A rotary valve is kept tight by a spring that pushes its disc forward. The gland closes the valve from behind and carries that spring. Datum: the valve body's rear rim, on the axis; forward is positive, in mm.

- Thread in the body: M16 x 1, from 0 to 7. The gland is screwed home against the rim.
- The spring stands on it at 6. It measures 10.6 mm inside and 13.6 mm outside, pushes with 80 N, and can drag with 0.1 N m.
- A 10 mm stem turns through the gland, and must be free to shift 0.5 mm every way.
- The assembled valve is put through a 19.4 mm hole, gland first.
- A coupling turns behind, from -4.5.
- A worn valve may wet it with dilute acid.
- It must come off with a common spanner.
- Yearly need: 800.

Acetal turns cleanly, slides well against a stem that may touch it, and bears an occasional wetting. The load is low enough for plastic. Tightened with 0.5 N m, the gland puts about 300 N on its thread if friction is as low as 0.1, the spring's 80 N included. About 3.8 mm of full thread bears it, and at 15 mm across 0.7 of that length is material: 300 / (π × 15 × 3.8 × 0.7) = 2.4 MPa, where acetal shears at about 50.

The gland is a threaded ring with a head. The head's shoulder meets the body's rim, so the spring's height, and with it the force, is set by the turned length and not by the fitter. A relief behind the thread lets the shoulder close fully. The spring's drag could unscrew a loose gland, so it is tightened with 0.5 N m. Even when half the clamping force has crept away, it takes about 0.2 N m to loosen, twice the drag.

The head is 18.6 mm across and passes the hole with 0.4 mm all round. It is 3.5 mm long, which leaves 1 mm to the coupling. Two flats, 17 mm apart, take the spanner.

The bore is 11 mm: the stem's 10 mm and its 0.5 mm of float on each side.

The part in CadQuery (millimetres):

```python
"""Valve gland. z points forward, and the body's rear rim lies at z = -4."""

import cadquery as cq

SIDES = (-1, 1)
STEM_D = 10
STEM_FLOAT = 0.5
VALVE_SPIGOT = (19, 4)
GLAND_THREAD = 16
GLAND_Z = (-7.5, 2)
GLAND_FLATS = 17


def turned(points):
    """A body of revolution about z through points (diameter, z)."""
    section = cq.Workplane("XZ").polyline([(p[0] / 2, p[1]) for p in points]).close()
    return section.revolve(360, (0, 0), (0, 1))


(back, nose), shoulder, head, d, bore = GLAND_Z, -VALVE_SPIGOT[1], VALVE_SPIGOT[0] - 0.4, GLAND_THREAD, STEM_D + 2 * STEM_FLOAT
gland = turned([(bore, back), (head - 0.8, back), (head, back + 0.4), (head, shoulder), (d - 1.4, shoulder), (d - 1.4, shoulder + 1.6), (d, shoulder + 1.6),
                (d, nose - 0.6), (d - 1.2, nose), (bore, nose)])
flats = (
    cq.Workplane("XY", origin=(0, 0, back))
    .pushPoints([(s * (head + GLAND_FLATS / 2) / 2, 0) for s in SIDES])
    .rect(head - GLAND_FLATS / 2, 2 * head)
    .extrude(shoulder - 1 - back)
)

result = gland.cut(flats)
```
